- Top of a welded pedestal that carries a palletizing robot; 300 a year.
- Datum: centre of the upper face, x and y along the edges.
- Above: the robot's foot, 754 mm square. Behind it the robot's base, 572 mm wide, runs on at the seat's level to y -470, past the plate's edge, so nothing may stand up there. It is held by eight M24 x 55 bolts at x ±330, y ±210 and ±330, which reach 26 mm below the seat. Two 20 mm locating pins stand at x ±330, y 0.
- Below: four legs of 125 mm square tube, 720 mm over their outsides, with rails of the same tube between them. All are welded on.
- A 460 mm square hatch closes the underside with sixteen M6 screws, at ±220 one way and ±55 and ±165 the other. Hands need at least 350 mm square through it.
- Tilting moment up to 26,000 N m.
- The pedestal is earthed to the robot through this joint.

The bolts stand over the legs and rails, where no nut can be reached, so the plate itself is tapped. That sets its thickness: 28 mm takes the bolts' 26 mm without letting them touch the tubes. Across 660 mm the tilting moment pulls 26,000 / 0.66 = 39 kN, shared by four M24.

It is plasma-cut from S235, which welds readily, 780 mm square with a 420 mm opening. That leaves the hatch screws 10 mm from the opening's edge, in blind holes.

Welding will pull the plate out of flat. It therefore starts 30 mm thick, and a strip 760 mm wide is milled 2 mm down on the finished frame. The bolt and pin holes are made then too, so they keep their places. The milled seat stays unpainted and carries the earth.

CAD program (build123d, mm):

```python
"""Pedestal top. Faced after welding and left bare, like the base's foot, so that the foot bolts earth the pedestal.
z = 0 is the underside; the finished seat, the brief's datum, lies at z = 28."""

import math
from collections import namedtuple
from build123d import *

BASE_W = 754
BASE_BOLTS = [(x, y) for x in (-330, 330) for y in (-330, -210, 210, 330)]
BASE_DOWELS = [(-330, 0), (330, 0)]  # a round pin and a diamond pin
TOP_W, TOP_T, TOP_STOCK, TOP_HOLE = 780, 28, 2, 420
HATCH_SCREWS = [spot for a in (-165, -55, 55, 165) for b in (-220, 220) for spot in ((a, b), (b, a))]
PITCH = {3: 0.5, 4: 0.7, 5: 0.8, 6: 1, 8: 1.25, 10: 1.5, 12: 1.75, 14: 2, 16: 2, 20: 2.5, 24: 3}
Seat = namedtuple("Seat", "note at d depth core lead fit", defaults=(0, 0, False))  # a bore or spot face; core: what is open already; lead: its chamfer
Flat = namedtuple("Flat", "note at w h depth")
Pocket = namedtuple("Pocket", "note at w h depth")
Groove = namedtuple("Groove", "note at d w depth")
Holes = namedtuple("Holes", "note at spots d depth thread pitch through ream point", defaults=(0, 0, False, False, 140))
FLIP = Rot(180, 0, 0)
POCKET_R = 10


def up(z, at=(0, 0)):
    return Pos(*at, z)


def down(z, at=(0, 0)):
    return Pos(*at, z) * FLIP


def tapped(note, at, spots, m, engaged, pitch=None, through=False):
    pitch = pitch or PITCH[m]
    thread = engaged if through else math.ceil(engaged + 1.5 * pitch)
    return Holes(note, at, spots, m, thread if through else math.ceil(thread + 3 * pitch), thread, pitch, through)


def reamed(note, at, spots, d, depth, through=False):
    return Holes(note, at, spots, d, depth, through=through, ream=True)


def outline(corners):
    """A face from corners (x, y) or (x, y, radius)."""
    points, edges, ends = [Vector(*c[:2]) for c in corners], [], []
    for k, corner in enumerate(corners):
        p = points[k]
        a, b = (points[k - 1] - p).normalized(), (points[(k + 1) % len(points)] - p).normalized()
        if len(corner) < 3:
            ends.append((p, p))
            continue
        half = math.radians(a.get_angle(b)) / 2
        ends.append((p + a * (corner[2] / math.tan(half)), p + b * (corner[2] / math.tan(half))))
        edges.append(Edge.make_three_point_arc(ends[-1][0], p + (a + b).normalized() * (corner[2] / math.sin(half) - corner[2]), ends[-1][1]))
    edges += [Edge.make_line(ends[k - 1][1], ends[k][0]) for k in range(len(ends)) if (ends[k - 1][1] - ends[k][0]).length > 1e-6]
    return facing_up(edges)


def facing_up(edges):
    face = Face(Wire(edges))
    return face if face.normal_at().Z > 0 else -face


def oblong(w, h, r, at=(0, 0)):
    return outline([(at[0] + i * w / 2, at[1] + j * h / 2, r) for i, j in ((-1, -1), (1, -1), (1, 1), (-1, 1))])


def spun(profile, at=Pos()):
    """A solid of revolution about z from corners (r, z) or (r, z, radius)."""
    return at * Solid.revolve(Plane.XZ * outline(profile), 360, Axis.Z)


def prism(face, z0, z1):
    return Solid.extrude(up(z0) * face, (0, 0, z1 - z0))


def machine(*features):
    """Cuts seats, flats, pockets, grooves and holes into the piece that is being built."""
    cuts = []
    for f in features:
        if isinstance(f, Seat):
            mouth = [(f.d / 2, -f.lead), (f.d / 2 + f.lead, 0)] if f.lead else [(f.d / 2, 0)]
            cuts += [spun([(0, -f.depth), (f.d / 2, -f.depth), *mouth, (0, 0)], f.at)]
        elif isinstance(f, Flat):
            cuts += [f.at * Pos(-f.w / 2, -f.h / 2, -f.depth) * Solid.make_box(f.w, f.h, f.depth)]
        elif isinstance(f, Pocket):
            cuts += [f.at * prism(oblong(f.w, f.h, POCKET_R), -f.depth, 0)]
        elif isinstance(f, Groove):
            cuts += [spun([(f.d / 2, 0), (f.d / 2, -f.depth), (f.d / 2 + f.w, -f.depth), (f.d / 2 + f.w, 0)], f.at)]
        else:
            r = round(f.d - f.pitch, 1) / 2 if f.thread and not f.through else f.d / 2
            tip = 0 if f.through or f.point == 180 else r / math.tan(math.radians(f.point / 2))
            thread = [(r, -f.thread), (f.d / 2, -f.thread)] if r < f.d / 2 else []
            hole = spun([(0, -f.depth - tip), (r, -f.depth), *thread, (f.d / 2, 0), (0, 0)])
            cuts += [f.at * Pos(*spot) * hole for spot in f.spots]
    add(cuts, mode=Mode.SUBTRACT)


TOP_HOLES = [tapped("robot bolts", up(TOP_T), BASE_BOLTS, 24, TOP_T, through=True), reamed("locating pins", up(TOP_T), BASE_DOWELS, 20, TOP_T, True)]
HATCH_THREADS = tapped("hatch screws", down(0), HATCH_SCREWS, 6, 10)
ROBOT_SEAT = Flat("robot's seat", up(TOP_T + TOP_STOCK) * Rot(0, 0, 90), TOP_W + 4, BASE_W + 6, TOP_STOCK)


def plate_blank(width, opening, holes=()):
    with BuildSketch() as blank:
        RectangleRounded(width, width, 20)
        RectangleRounded(opening, opening, 40, mode=Mode.SUBTRACT)
        for spot in holes:
            with Locations(spot):
                Circle(12, mode=Mode.SUBTRACT)
    return blank.sketch


with BuildPart() as plate:
    extrude(plate_blank(TOP_W, TOP_HOLE), TOP_T + TOP_STOCK)
    machine(ROBOT_SEAT, *TOP_HOLES, HATCH_THREADS)

result = plate.part
```
